Film covers the sloping shoulder between an aeroplane's body and its wing, and wraps round a straight front edge that needs a support inside. Taking the body's nose, its centre line and the ground as datum, the edge runs from the body side's outer face (0 aft, 92 out, 118 high) to the wing's first rib (268 aft, 165 out, 110 high). One rib in between, 1.5 mm thick with its outer face 139 mm out, can be notched from the front. The wing's first rib is itself notched, back to 276 aft, for the wing's leading edge, which ends flush with the rib's inner face; a window in that rib begins at 282 aft. The shrunk film pulls the support backward along its whole length. Six a year, for left and right.

Both ends of the edge are given, so the piece is a straight stick, 278 mm long on its centre line. I choose cedar with a section of 6 x 3 mm and lay the 6 mm side level. The film pulls backward, and in that direction the stick is four times as stiff as it would be with the 3 mm side level.

The line crosses the body side and the ribs at only 15°, so both ends are mitred to that angle, which makes each glue face 23 mm long. The outline is therefore a parallelogram, 300 mm from tip to tip, which the laser cuts from 3 mm sheet without a mitring jig. Turned over, the same piece fits the other side. The middle rib's notch leaves free lengths of about 173 and 99 mm. At the body the whole glue face bears. At the wing only 6 mm of it meets the rib and 7 mm the end of the wing's leading edge; the last 9 mm stands over the rib's window. That window must begin 10 mm further aft, at 292, before the rib is cut.

The model, in OpenSCAD:

```openscad
// Chine, as it lies on the right side, but drawn flat at its own origin: the middle of the underside at the body end. X runs along the stick to the wing, Y toward the film's edge, Z up.

$fn = 96;

// nose of the body's side and of the wing's root: x, y, z
SIDE_NOSE = [0, 92, 118];
ROOT_NOSE = [268, 165, 110];
EDGE_STRIP = [6, 3];  // leading edge and chine: width, height

width = EDGE_STRIP[0];
height = EDGE_STRIP[1];

// A straight stick, mitred to the ribs at both ends
d = ROOT_NOSE - SIDE_NOSE;
level = norm([d[0], d[1]]);  // length of the stick's centre line in plan
skew = -d[0] / level * norm(d) / d[1];
short = height / 2 * abs(d[2]) / level;
length = norm(d) - 2 * short;

module plan() {
    w = width / 2;
    polygon([
        [-w * skew, -w],
        [length - w * skew, -w],
        [length + w * skew, w],
        [w * skew, w]
    ]);
}

linear_extrude(height = height) plan();
```
